This wheel drives or guides one side of a chain whose 10 mm cross pins lie 120 mm apart; a turn of 60° must move the chain by one pin. It bolts to the flange of a hub with a 40 mm spigot, by three M6 screws on a 56 mm circle. The link plates run 20 mm from the flange's face.

An inductive switch, 12 mm in diameter and with 8 mm of range, looks at the wheel's side 65 mm from the axis. Its nose is 10 mm from the flange's face, and it must see one change from metal to gap in each step. The peak torque is 22 N m for each wheel. Eighty a year, in dry abrasive dust.

Six pins to a turn, 120 mm apart, lie on a radius of 60 / sin 30° = 120 mm. So the wheel is a hexagon, 226 mm across its flats, with a pocket at each corner. The pockets have a radius of 5.2 mm for the 10 mm pins. Their flanks open at 35° to each side, so that a pin finds its way in and dust can fall out.

I laser-cut it from 8 mm S235. That leaves 2 mm to the switch's nose. The chain pulls on a lever of at least 120 x cos 30° = 104 mm, so at 22 N m a pin presses with up to 22 / 0.104 = 212 N, which is little for 8 mm of steel.

Six 52 mm windows on a 70 mm radius leave spokes at least 18 mm wide. A spoke covers the whole 12 mm switch and a window clears it, so the wheel also gives the step signal. The hole for the spigot is 40.4 mm.

CAD program (CadQuery, mm):

```python
"""Star wheel."""

import math
import cadquery as cq


def polar(r, angle):
    return r * math.cos(math.radians(angle)), r * math.sin(math.radians(angle))


CLEARANCE = {3: 3.4, 4: 4.5, 5: 5.5, 6: 6.6, 8: 9, 10: 11}
STEP = 120
POCKETS = 6
WHEEL_R = STEP / 2 / math.sin(math.pi / POCKETS)
PIN_D = 10
STAR_T = 8
STAR_FLAT = 113
HUB_SPIGOT = 40
HUB_PCD = 56
HOME_X = -65

r, flank = PIN_D / 2 + 0.2, 35
(tx, ty), (fx, fy) = polar(r, 90 + flank), polar(25, flank)

pocket = (
    cq.Workplane("XY", origin=(WHEEL_R, 0, 0))
    .moveTo(tx, -ty)
    .lineTo(tx + fx, -ty - fy)
    .lineTo(tx + fx, ty + fy)
    .lineTo(tx, ty)
    .threePointArc((-r, 0), (tx, -ty))
    .close()
    .extrude(STAR_T)
)

wheel = (
    cq.Workplane("XY")
    .polygon(POCKETS, 2 * STAR_FLAT / math.cos(math.pi / POCKETS))
    .circle(HUB_SPIGOT / 2 + 0.2)
    .extrude(STAR_T)
)
for k in range(POCKETS):
    wheel = wheel.cut(pocket.rotate((0, 0, 0), (0, 0, 1), 360 * k / POCKETS))

# the home switch counts the spokes between these
wheel = wheel.cut(
    cq.Workplane("XY").polarArray(-HOME_X + 5, 30, 360, POCKETS).circle(26).extrude(STAR_T)
)

# Through holes for screws
wheel = wheel.cut(
    cq.Workplane("XY").polarArray(HUB_PCD / 2, 60, 360, 3).circle(CLEARANCE[6] / 2).extrude(STAR_T)
)

result = wheel
```
